A glass lifter's frame, with a 400 kg pane on it, turns by hand on this shaft. All places are measured from the pad side of the frame's 10 mm centre plate, toward the mast. The shaft is fixed in a 30 mm hole in that plate, and a 9 mm high ring round it stands on the pad side. Two 40 mm bronze bushes, centred at 30 and 93 mm, carry it; their flanges' outer faces lie at 16.2 and 107.2 mm. A 6 mm thrust washer, an M30×1.5 castle nut 18 mm high and a 6 mm spring pin follow. The pane's 3.92 kN acts 108 mm in front of the datum, across the shaft when upright and along it when flat. 300 shafts a year.

Bending is worst at the front bush: 3,924 N × 0.138 m = 542 N m. On a 40 mm journal that makes 87 MPa, which C45 carries easily. The journal is turned to 39.87 mm, for running play in the bushes.

The plate is only 10 mm thick, so the shaft must not rely on its hole. A 60 mm collar, 6 mm thick, lies against the plate's rear, and a 29.8 mm spigot passes through to the pad side. The moment then enters the plate through welds on both faces. C45 hardens and can crack beside a weld made cold, so shaft and plate must be preheated to 200–300 °C round the joint, welded with low-hydrogen filler and left to cool slowly.

The journal runs from 16 to 107.4 mm, which leaves the bushes' flanges 0.4 mm of end play in all. There the shaft steps down to M30×1.5, so the thrust washer seats on a shoulder and tightening the nut can't clamp the joint. A 6 mm cross hole at 127.9 mm meets the nut's slots. Collar, journal and thread are turned in one chucking, to keep them true to each other.

CAD program (build123d, mm):

```python
"""Rotation shaft."""

from build123d import *

PLATE = 10
WELD_PLAY = 0.2  # of a round piece in the hole that it is welded into
LEAD = 0.5  # lead-in chamfer
RUN_PLAY = 0.13  # of a journal in a bronze bush, whose bore closes by about 0.05 as it is pressed
SPIGOT_D = 30
BOSS_H = 9
SHAFT_D, COLLAR_D, COLLAR_H, END_PLAY = 40, 60, 6, 0.2
HUB_L = 85
HUB_FLANGE = 3
HUB_Y = PLATE + COLLAR_H + END_PLAY + HUB_FLANGE
JOURNAL_END = HUB_Y + HUB_L + HUB_FLANGE + END_PLAY
SHAFT_THREAD, FINE_PITCH, SHAFT_END, THRUST_H = 30, 1.5, 135, 6
SHAFT_PIN_D, SHAFT_PIN_Y = 6, JOURNAL_END + THRUST_H + 14.5  # in the slots of a DIN 937 nut


def half_section(outside, inside=None):
    """What a turned piece is revolved from."""
    inside = inside or [(0, outside[0][1]), (0, outside[-1][1])]
    with BuildSketch(Plane.XZ) as section:
        Polygon(*[(d / 2, z) for d, z in outside + inside[::-1]], align=None)
    return section.sketch


def relief(d, pitch, shoulder, way):
    """(root diameter, from, to) of the groove that a thread ends in."""
    return (d - 1.5 * pitch, *sorted((shoulder, shoulder + way * 2 * pitch)))


def relief_section(root, start, end):
    return half_section([(root + 8, start), (root + 8, end)], [(root, start), (root, end)])


SHAFT = [(SPIGOT_D - WELD_PLAY - 3, -BOSS_H), (SPIGOT_D - WELD_PLAY, 1.5 - BOSS_H), (SPIGOT_D - WELD_PLAY, PLATE), (COLLAR_D, PLATE),
         (COLLAR_D, PLATE + COLLAR_H - LEAD), (COLLAR_D - 2 * LEAD, PLATE + COLLAR_H), (SHAFT_D - RUN_PLAY, PLATE + COLLAR_H),
         (SHAFT_D - RUN_PLAY, JOURNAL_END - 1), (SHAFT_D - RUN_PLAY - 2, JOURNAL_END), (SHAFT_THREAD, JOURNAL_END),
         (SHAFT_THREAD, SHAFT_END - 1), (SHAFT_THREAD - 2, SHAFT_END)]
SHAFT_RELIEF = relief(SHAFT_THREAD, FINE_PITCH, JOURNAL_END, 1)

with BuildPart() as part:
    revolve(half_section(SHAFT))
    revolve(relief_section(*SHAFT_RELIEF), mode=Mode.SUBTRACT)
    with BuildSketch(Plane.YZ), Locations((0, SHAFT_PIN_Y)):
        Circle(SHAFT_PIN_D / 2)
    extrude(amount=SHAFT_THREAD, both=True, mode=Mode.SUBTRACT)

result = part.part
```
